- Job: carries a prosthetic socket on the leg's pylon, and lets it tilt and turn for alignment.
- Datum: centre of the dome's sphere, 25 mm radius, convex side down; up is toward the socket.
- Pylon: its rim bears on the sphere between 12 and 16 mm from the axis, and tilts 7 degrees every way.
- Inside: a turning pyramid piece with a 24 mm barrel that tapers at 15 degrees a side to 20 mm. It is pulled down with 6 kN. Its flat is at 22 mm down, its back at 5.3 mm down. Its angle must stay put while the pylon is loose.
- Above: the socket's floor at 3.7 mm down, with a 23.7 mm spigot 1.2 mm deep. Four M6 screws on a 24 mm square reach 8 mm below the floor.
- Around the top 10 mm: a ring with a 43.06 mm bore, which needs a shoulder. A radial 4 mm hole through the ring, 5 mm below its top, lets in a hex key, but no M5 screw.
- 125 N m at toe-off. 200 a year.

Every face here is round about one axis, so I turn it from 7075 bar in two chuckings: bore, taper and back first, then the sphere.

The sphere runs out to 18.9 mm from the axis. The pylon's rim reaches 18.2 mm at full tilt, so it never rides over the edge. The bore is 20.1 mm and the recess 24.1 mm, 0.1 mm over the barrel, and the taper between them takes the pull.

The upper body is 43 mm for the ring, and steps out to 46 mm as its shoulder. The four M6 threads just fit: 1.9 mm of wall remains toward the recess and 1.5 mm toward the outside. They are tapped 9.6 mm deep for the 8 mm of screw.

A radial M5 hole, 5 mm below the back, takes a set screw that presses on the barrel and keeps the toe-out. All holes are made in a jig. The dome is polished and anodised against sweat.

The part in CadQuery (millimetres):

```python
"""Socket dome. Origin at the centre of the dome, which points down."""

import math
import cadquery as cq

DOME_R, DOME_FLAT = 25, 22  # radius; depth of its flat end below the centre
PYRAMID_D = 20
EDGE = 0.5
DOME_D, DOME_RIM, DOME_H = 46, 16.4, 3.7  # socket dome: its rim lies below the sphere's centre by 16.4, its back by 3.7
DOME_BODY_D = 43  # above the rim, inside the support ring
STUD_D = 24
STUD_TAPER = 15
STUD_LAND = 1
LOCK_D = 5
LOCK_L = 8
LOCK_DROP = 5
RING_H = 10
RING_EDGE = 0.3
ANCHOR_SQUARE = 24
ANCHOR_SCREW = 6
ANCHOR_CORE = 5
ANCHOR_TAP = 9.6
ANCHOR_DRILL = 11.2
DOME_BORE, DOME_RECESS = PYRAMID_D + 0.1, STUD_D + 0.1
DOME_SHOULDER = DOME_H + RING_H


def tan(degrees):
    return math.tan(math.radians(degrees))


def on_dome(radius):
    """Depth of the sphere below its centre at this radius; given a depth, the radius there."""
    return math.sqrt(DOME_R ** 2 - radius ** 2)


DOME_FLAT_R = on_dome(DOME_FLAT)
ANCHOR_HOLES = [(x * ANCHOR_SQUARE / 2, y * ANCHOR_SQUARE / 2) for x, y in ((1, 1), (-1, 1), (-1, -1), (1, -1))]
LOCK = (-STUD_D / 2 - LOCK_L, 0, -DOME_H - LOCK_DROP)


def on_taper(diameter):
    """(radius, z) on the seat between the socket's pyramid and its dome."""
    return diameter / 2, STUD_LAND - DOME_FLAT + (diameter - PYRAMID_D) / 2 / tan(STUD_TAPER)


rim, body, bore, recess = DOME_D / 2, DOME_BODY_D / 2, DOME_BORE / 2, DOME_RECESS / 2
arc_depth = (DOME_RIM + DOME_FLAT) / 2
dome = (
    cq.Workplane("XZ")
    .polyline([
        (DOME_FLAT_R, -DOME_FLAT), (bore, -DOME_FLAT), on_taper(DOME_BORE), on_taper(DOME_RECESS), (recess, -DOME_H - RING_EDGE),
        (recess + RING_EDGE, -DOME_H), (body - RING_EDGE, -DOME_H), (body, -DOME_H - RING_EDGE), (body, -DOME_SHOULDER), (rim, -DOME_SHOULDER),
        (rim, EDGE - DOME_RIM), (rim - EDGE, -DOME_RIM), (on_dome(DOME_RIM), -DOME_RIM),
    ])
    .threePointArc((on_dome(arc_depth), -arc_depth), (DOME_FLAT_R, -DOME_FLAT))
    .close()
    .revolve(360, (0, 0), (0, 1))
)
dome = (
    dome.copyWorkplane(cq.Workplane("XY", origin=(0, 0, -DOME_H)))
    .pushPoints(ANCHOR_HOLES)
    .hole(ANCHOR_SCREW, ANCHOR_TAP)
    .pushPoints(ANCHOR_HOLES)
    .hole(ANCHOR_CORE, ANCHOR_DRILL)
)
dome = dome.cut(cq.Workplane("YZ", origin=LOCK).circle(LOCK_D / 2).extrude(LOCK_L + 1, both=True))

result = dome
```
